An engine hood stands on two upright supports of 6 mm plate, and each support needs two feet that can be unbolted. I want one foot for all four places, 1,200 a year.

At the front, the foot lies flat against a vertical frame wall, under the support's leg, which crosses the foot's top edge squarely. The wall has a tapped M8 hole 22 mm below the leg's end. At the rear, the foot lies on a horizontal deck behind the support, and the tapped M8 hole is 22 mm from the support's face. Both feet are welded to their supports.

The rear bolts have 16 mm washers. When someone heaves on the hood, a foot may be pulled up with 1 kN. Paint covers foot and support together.

In both places the bolt is 22 mm from the steel that the foot is welded to. A square with its hole in the middle and 22 mm to every edge therefore fits all four, and it can't be put in the wrong way round.

So the foot is a 44 × 44 mm plate, laser-cut from 6 mm S355 with 3 mm corners. At the rear the weld runs along one full edge. With 1 kN upward, the lever from bolt to weld gives 22 Nm. Over 44 mm of width at 6 mm thickness that is 83 MPa. At the front the leg meets the edge on only 6 × 6 mm. That is 28 MPa in plain tension, but these short seams are the weak place.

The hole is 9 mm. It gives the M8 bolt half a millimetre each way, which takes up some of the pull of the welded hood frame, and the bolt's head or washer still covers it.

The model, in FreeCAD:

```python
"""Arch foot."""

import FreeCAD as App
import Part
from FreeCAD import Vector

CLEAR = {3: 3.4, 4: 4.5, 5: 5.5, 6: 6.6, 8: 9, 10: 11, 12: 13.5, 16: 17.5, 20: 22}  # ISO 273 medium


def plate(u0, u1, v0, v1, r, t):
    """A flat plate about z = 0."""
    box = Part.makeBox(u1 - u0, v1 - v0, t, Vector(u0, v0, -t / 2))
    corners = [e for e in box.Edges if e.BoundBox.ZLength > t / 2]
    return box.makeFillet(r, corners)


def holes(shape, places, d, reach=50):
    for x, y in places:
        shape = shape.cut(Part.makeCylinder(d / 2, 2 * reach, Vector(x, y, -reach)))
    return shape


part = plate(-22, 22, -22, 22, 3, 6)
part = holes(part, [(0, 0)], CLEAR[8])

result = part
Part.show(result)
```
